Trim panel round the controls of a robotic mower. It fills the opening in the hood and frames keypad, height knob and stop key. Datum: lawn under the axle, y to the tail, z up, mm.

Requirements:
- Flush with the hood, whose middle line is at z 182 at y -28, 188 at y 130 and 183 at y 255.
- Hood opening: corners (±38, -28.5), (±50, -66), (±77, -58), (±92, -14), (±100, 80), (±98, 180), (±89, 256), (±45, 276), (0, 280), rounded.
- The controls stand on a console at z 180: keypad ±46 wide from y 50 to 100; knob with its scale 80 across at y 151.5.
- Stop key 70 wide, y -27.5 to 29, which moves; rain sensor 14 x 24 at (55.5, 65).
- Body holes of 4.5, for 3.9 x 13 screws for plastics, at (±69, -34), (±84, 80), (±80, 190), in wells with floors at z 160, 150, 150.
- At least 25 mm of hand room ahead of the handle, whose inner edge is at y 280.
- Sun and hose water; 30,000 yearly.

Being a separate piece, the deck gives a second colour without paint or masking. It is moulded in dark ASA with a 2.5 mm wall, and follows the same crowned surface as the hood, with a gap of about 0.9 mm round its top edge.

The frame of the controls hangs on the slope of the shallow step round the recess. That slope lies at about 38°, so an underside set outward by just 1.25 mm would leave a skin of about 0.8 mm. It is set outward by 4 mm (`inset * 1.6` in the step), which makes the slope about 2.4 mm thick.

The recess for the controls has walls that lean outward about 30°, so fingers reach the keys and knob and the moulding leaves its tool freely. They end 0.3 mm above the console, so the deck's edge doesn't rest on it. The stop key gets 1 mm at each side and 1.5 mm behind; the rain sensor gets 0.4 mm.

At the tail the surface breaks off about 40 mm before the handle and slopes down, which makes room for the hand. Six 8 mm bosses take screws from below, so the top shows none. Their roots are rounded by just 0.5 mm to limit sink marks on the face. That alone isn't enough: at the roots the bosses' walls are 2.7 to 3.1 mm thick, where about 1.5 mm is usual on a 2.5 mm skin, so shallow sinks are likely to show on a smooth face. The tool therefore gives the top face a grain, about 0.05 mm deep, to hide them. Such a grain needs about 3° of draft to leave the tool unscuffed; the steepest face that has it, the slope at the tail, leans about 27°. The deck's upright edges have no draft and stay smooth.

CAD program (CadQuery, mm):

```python
"""Deck."""

import math
import cadquery as cq

WALL = 3  # from the top surface down to the end of each pilot hole
SKIN = 2.5  # deck and small mouldings
SEAM = 0.4  # gap between covers
LEAST_DRAFT = math.tan(math.radians(0.6))
SMALL_FILLET = 1.2
LEAST_FILLET = 0.5  # at the bosses' roots; a grain on the top face, 0.05 deep, hides the sinks that remain
BIG_PILOT = 3.1
BIG_BOSS = 8
LEDGE = [(-150, 127.5), (-112, 127.5), (-92, 145), (-60, 162), (-25, 172), (44, 172), (66, 154.5), (330, 154.5)]  # y, z of the floor under the hood
CROWN_FRONT = [(-142, 120, 56, 114, 66, 114), (-129, 133.5, 58, 127, 68, 127), (-114, 146, 63, 139.5, 79, 143), (-96, 158, 70, 151.5, 100, 159),
               (-76, 169, 77, 162.5, 117, 174), (-55, 176.5, 84, 170, 125, 184.5), (-28, 182, 92, 176, 128, 190), (12, 186, 98, 180.5, 130, 192.5),
               (60, 187.5, 101, 182.5, 131, 191.5)]
CROWN_REAR = [(78, 187.7, 102, 182.7, 130, 174), (130, 188, 102, 183.3, 129, 174), (180, 187, 100, 183, 125, 174), (220, 185.5, 95, 182, 119, 174),
              (255, 183, 80, 180, 108, 173.5), (280, 179.5, 50, 177.5, 84, 172.5), (306, 171.5, 25, 170.5, 60, 167.5)]
HOOD_HOLE = [(0, -28.5, 0), (38, -28.5, 2), (50, -66, 4), (77, -58, 12), (92, -14, 150), (100, 80, 700), (98, 180, 500), (89, 256, 30), (45, 276, 110), (0, 280, 200)]
DECK_TAIL = [(130, -120, 0), (130, 175, 20), (68, 225, 110), (0, 241, 170)]  # where the deck's rear bevel begins
DECK_TAIL_Z, DECK_BEVEL = 183, 0.5
STEP = [(60, 22, 8), (66, 120, 400), (62, 203, 36), (0, 213, 170)]
STEP_DEPTH = 2
RECESS = [(53, 40, 12), (55.5, 112, 2), (51, 119, 2), (51, 192, 26), (0, 201, 150)]  # it narrows behind the keypad
CONSOLE_Z = 180  # the console's top, which is the floor of the recess
DECK_SCREWS = [(69, -34, 160), (84, 80, 150), (80, 190, 150)]
KEY_HALF = 35
KEY_SIDE = [(-27.5, 170, 0), (-27, 182.5, 2), (-6, 194, 12), (26.5, 197, 3), (29, 170, 0)]  # y, z, radius
RAIN_X = 55.5
RAIN_Y = 65
CONSOLE = [(63.5, 34, 6), (63.5, 110, 0), (57, 196, 28), (0, 205, 150)]


def both(points):
    """Each point and its mirror image across the middle."""
    return [(s * p[0], *p[1:]) for p in points for s in (1, -1)]


def whole(half):
    """A symmetric outline from its left half."""
    return list(half) + [(-p[0], *p[1:]) for p in half[::-1] if p[0]]


def outline(corners, inset=0.0, z=0.0):
    """A closed line through corners (x, y, radius), moved inward by inset. Radii that would run into each other shrink."""
    p, n = [cq.Vector(c[0], c[1], z) for c in corners], len(corners)
    turn = math.copysign(1, sum(a.x * b.y - b.x * a.y for a, b in zip(p, p[1:] + p[:1])))
    sides = [p[(i + 1) % n] - p[i] for i in range(n)]
    ways = [(sides[i - 1].normalized(), sides[i].normalized()) for i in range(n)]
    angles = [math.atan2(a.cross(b).z, a.dot(b)) for a, b in ways]
    runs = [c[2] * math.tan(abs(angle) / 2) for c, angle in zip(corners, angles)]
    fits = [min(1, (sides[i].Length - 0.6) / (runs[i] + runs[(i + 1) % n] + 1e-9)) for i in range(n)]
    bends = []
    for i, ((a, b), angle) in enumerate(zip(ways, angles)):
        at = p[i] + cq.Vector(-a.y - b.y, a.x + b.x, 0) * (turn * inset / (1 + a.dot(b)))
        r = max(corners[i][2] * min(fits[i - 1], fits[i]) - inset * turn * math.copysign(1, angle), 0.3) if runs[i] else 0
        run = r * math.tan(abs(angle) / 2)
        bends.append((at - a * run, at + (b - a).normalized() * (r / math.cos(angle / 2) - r), at + b * run) if r else (at,))
    edges = []
    for bend, following in zip(bends, bends[1:] + bends[:1]):
        if len(bend) > 1:
            edges.append(cq.Edge.makeThreePointArc(*bend))
        edges.append(cq.Edge.makeLine(bend[-1], following[0]))
    return cq.Wire.assembleEdges(edges)


def prism(corners, low, high):
    """A drafted solid between the outlines at two levels (height, inset)."""
    (z0, inset0), (z1, inset1) = low, high
    if inset0 == inset1:
        return cq.Solid.extrudeLinear(outline(corners, inset0, z0), [], cq.Vector(0, 0, z1 - z0))
    return cq.Solid.makeLoft([outline(corners, inset0, z0), outline(corners, inset1, z1)], True)


def oblong(x0, x1, y0, y1, r=0):
    return [(x0, y0, r), (x1, y0, r), (x1, y1, r), (x0, y1, r)]


def peg(x, y, z0, z1, d, draft):
    """A round boss or hole, d across at z0 and growing toward z1 by its draft."""
    return cq.Solid.makeCone(d / 2, d / 2 + (z1 - z0) * draft, z1 - z0, cq.Vector(x, y, z0), cq.Vector(0, 0, 1))


def pilot(x, y, mouth, floor, d):
    """A drafted hole for a screw, d across where its thread grips."""
    return peg(x, y, mouth, floor, d + 0.08, -LEAST_DRAFT)


INSIDE, OUTSIDE = -1, 1


def creases(solid, way, least=30):
    """The edges at which a solid's faces bend by more than so many degrees, into an inside or round an outside corner."""
    found = []
    for edge in solid.Edges():
        faces = edge.ancestors(solid, "Face").Faces()
        if len(faces) != 2:
            continue
        middle = edge.positionAt(0.5)
        first, second = (face.normalAt(middle).normalized() for face in faces)
        if math.degrees(math.atan2(first.cross(second).Length, first.dot(second))) > least:
            # a small step out of one face and into the other stays in the material only at an inside corner
            corner = INSIDE if solid.isInside(middle + (first - second) * 0.05) else OUTSIDE
            if corner == way:
                found.append(edge)
    return found


def closed(first, last, *lofts):
    """The solid inside lofts that follow each other along y, with a flat face at each end."""
    sides = [face for part in lofts for face in part.Faces() if face.BoundingBox().ylen > 0.1]
    return cq.Solid.makeSolid(cq.Shell.makeShell([cq.Face.makeFromWires(first), cq.Face.makeFromWires(last), *sides]))


def even(rows, count=18):
    """Rows at even steps on smooth curves through the given ones: a loft through uneven sections bulges."""
    rates = [[(v - u) / (b[0] - a[0]) for u, v in zip(a, b)] for a, b in zip(rows, rows[1:])]
    slopes = [rates[0], *([2 * p * q / (p + q) if p * q > 0 else 0 for p, q in zip(a, b)] for a, b in zip(rates, rates[1:])), rates[-1]]
    out = []
    for i in range(count):
        y = rows[0][0] + (rows[-1][0] - rows[0][0]) * i / (count - 1)
        k = min(sum(row[0] <= y for row in rows), len(rows) - 1) - 1
        h = rows[k + 1][0] - rows[k][0]
        t = (y - rows[k][0]) / h
        out.append([(1 + 2 * t) * (1 - t) ** 2 * a + t * (1 - t) ** 2 * h * p + t * t * (3 - 2 * t) * b + t * t * (t - 1) * h * q
                    for a, b, p, q in zip(rows[k], rows[k + 1], slopes[k], slopes[k + 1])])
    return out


def crown(inset):
    """All that lies under the top surface that hood and deck share."""
    front = even(CROWN_FRONT)
    rows, wires = front + even(CROWN_REAR), []
    for i, (y, top, x1, z1, x2, z2) in enumerate(rows):
        a, b = rows[max(i - 1, 0)], rows[min(i + 1, len(rows) - 1)]
        drop = inset * math.hypot(1, (b[1] - a[1]) / (b[0] - a[0]))
        far = (x2 + 16, y, z2 + 16 * (z2 - z1) / (x2 - x1) - drop * 1.05)
        side = [(x1, y, z1 - drop), far, (far[0], y, 95)]
        line = [cq.Vector(*p) for p in side + [(-x, y, z) for x, y, z in side[::-1]]]
        curve = cq.Edge.makeBezier([line[-1], cq.Vector(0, y, 2 * top - z1 - drop), line[0]])
        wires.append(cq.Wire.assembleEdges([curve, *(cq.Edge.makeLine(p, q) for p, q in zip(line, line[1:]))]))
    n = len(front)
    return closed(wires[0], wires[-1], cq.Solid.makeLoft(wires[:n]), cq.Solid.makeLoft(wires[n - 1:n + 1], True), cq.Solid.makeLoft(wires[n:]))


CROWN = crown(0)


def crown_at(x, y):
    """The top surface over a point, and its normal."""
    line = cq.Edge.makeLine(cq.Vector(x, y, 0), cq.Vector(x, y, 300))
    top = max(line.intersect(CROWN).Vertices(), key=lambda v: v.Z)
    face = min(CROWN.Faces(), key=lambda f: f.distance(top))
    normal = face.normalAt(top.Center()).normalized()
    return top.Center(), normal * math.copysign(1, normal.z)


def hanging(solid, x, y, under=SKIN / 2):
    """A boss, tab or hole that ends so far under the top surface."""
    point, normal = crown_at(x, y)
    above = cq.Workplane(cq.Plane(origin=point - normal * under, normal=normal)).rect(100, 100).extrude(100)
    return solid.cut(above.val())


def cover_bosses(screws):
    return [hanging(peg(x, y, z, 200, BIG_BOSS, LEAST_DRAFT), x, y) for x, y, z in both(screws)]


def with_roots(cover, screws):
    """A cover with its bosses blended into its top."""
    roots = []
    for edge in creases(cover, INSIDE):
        middle = edge.positionAt(0.5)
        if any(math.hypot(middle.x - x, middle.y - y) < 0.6 * BIG_BOSS for x, y, _ in both(screws)):
            roots.append(edge)
    return cover.fillet(LEAST_FILLET, roots)


def cover_pilots(screws):
    return [hanging(pilot(x, y, z, 200, BIG_PILOT), x, y, WALL) for x, y, z in both(screws)]


def deck_form(inset):
    """The deck as a solid: crown, rear bevel, shallow step and the recess for the controls."""
    bevel = prism(whole(DECK_TAIL), (DECK_TAIL_Z - 40, inset * 1.1 - 40 * DECK_BEVEL), (DECK_TAIL_Z + 16, inset * 1.1 + 16 * DECK_BEVEL))
    step = prism(whole(STEP), (180, 9 - inset * 1.6), (190, -4 - inset * 1.6)).cut(crown(STEP_DEPTH + inset))  # its slope is flat, so the skin needs more sideways
    recess = prism(whole(RECESS), (CONSOLE_Z - 3, 4.5 - inset * 1.1), (190, -3 - inset * 1.1))
    return crown(inset).intersect(bevel).clean().cut(step).cut(recess)


RAIN_BLOCK = oblong(RAIN_X - 7, RAIN_X + 7, RAIN_Y - 12, RAIN_Y + 12, 5)


def make_deck():
    """Dark U-shaped trim round the controls."""
    room = deck_form(SKIN)
    folds = []  # behind bevel, step and recess
    for edge in creases(room, OUTSIDE):
        middle = edge.positionAt(0.5)
        if abs(middle.x) < 100 and 0 < middle.y < 240 and CONSOLE_Z < middle.z < 190:
            folds.append(edge)
    hood_hole = prism(whole(HOOD_HOLE), (LEDGE[-1][1] + 0.3, SEAM + 0.5), (200, SEAM + 0.5))
    deck = deck_form(0).intersect(hood_hole).clean()
    deck = deck.cut(room.fillet(SMALL_FILLET, folds))
    deck = deck.cut(
        prism(whole(CONSOLE), (150, -1), (CONSOLE_Z + 0.3, -1)),
        prism(oblong(-KEY_HALF - 1, KEY_HALF + 1, -40, KEY_SIDE[-1][0] + 1.5, 3), (150, 0), (200, 0)),
        prism(RAIN_BLOCK, (150, -0.4), (200, -0.4)),
    )
    deck = deck.fuse(*cover_bosses(DECK_SCREWS))
    deck = with_roots(deck.Solids()[0], DECK_SCREWS)
    return deck.cut(*cover_pilots(DECK_SCREWS))


result = cq.Workplane(obj=make_deck())
```
